A press ram 75 mm across leaves the machine's head through this part, which holds its guide bush and its wiper and must come off downward, with the press unit left in place, when those wear. Taking the head plate's underside as datum, a 112 mm bore runs 100 mm up through plate and housing, four M8 threads lie on a 130 mm circle at 45 degrees to the front-to-rear line, and the tool holder rises to 55 mm below; the bush is 85 mm across and 100 mm long, starts 2 mm below the datum and takes grease 32 mm above it from a nipple that must be reached from underneath, behind the ram, while the wiper is 83 mm across with a 5 mm high body. If the ram overruns, it lands with up to 20 kN on an 80 x 102 mm buffer ring on the part's top; 150 a year, in workshop air.

Bush, wiper and buffer share the ram's axis, so this is a turned part. Pilot, joint face and bush seat are cut in one chucking and run true to each other. C45 is nickel-plated against rust, as the flange stays in the open.

The pilot is 111.91 mm across, so it slides out of its bore by hand. The bush stands on a shoulder inside. Below it, a 1.5 mm lip keeps the wiper in its groove.

The grease hole has to rise outside the bush, 50 mm from the axis. A ring groove 99 mm across meets it there and leads the grease round the bush.

An overrun pushes the nose down on its four M8 screws, 5 kN each. The 16 mm flange keeps 7 mm under the sunk heads: 5,000 / (π x 13 x 7) = 17 MPa in shear.

The part in OpenSCAD (millimetres):

```openscad
// Nose. z = 0 is the flange's underside, 16 mm below the head plate's underside; z points up, y to the rear.

$fn = 180;
eps = 0.01;

clear_8 = 9;
core_6 = 5;  // the tap drill of a thread
ram_d = 75;
nose_d = 155;
nose_flange = 16;
pilot_d = 112;
unit_circle = 130;
bush_d = 85;
bush_l = 100;
bush_seat = 14;
grease_y = 50;
grease_z = 48;
grease_port_depth = 50;
gallery_d = 99;
grease_groove = 6;
// groove for a wiper DH 75
wiper_d = 83;
wiper_h = 6.5;
wiper_mouth = 79.5;
wiper_land = 1.5;
unit_sink = [14, 9];

top = bush_seat + bush_l;
fit = pilot_d - 0.09;  // e7 in head plate and housing

// Revolves a (diameter, z) outline about z.
module turned(points) {
    rotate_extrude()
        polygon([for (p = points) [p[0] / 2, p[1]]]);
}

// A hole from the bottom face upwards.
module drill(d, depth) {
    translate([0, 0, -eps])
        cylinder(d = d, h = depth + eps);
}

difference() {
    turned([
        [wiper_mouth, 0], [nose_d - 3, 0], [nose_d, 1.5], [nose_d, nose_flange],
        [fit, nose_flange], [fit, top - 2], [fit - 2, top],
        [bush_d + 1, top], [bush_d, top - 1.5], [bush_d, bush_seat],
        [ram_d + 3, bush_seat], [ram_d + 3, wiper_h], [wiper_d, wiper_h],
        [wiper_d, wiper_land], [wiper_mouth, wiper_land]
    ]);

    for (a = [45:90:315])
        rotate([0, 0, a])
            translate([unit_circle / 2, 0, 0]) {
                drill(clear_8, nose_flange + eps);
                drill(unit_sink[0], unit_sink[1]);
            }

    translate([0, 0, grease_z - grease_groove / 2])
        cylinder(d = gallery_d, h = grease_groove);

    translate([0, grease_y, 0]) {
        drill(6, 8);  // behind the ram
        drill(core_6, grease_port_depth);
    }
}
```
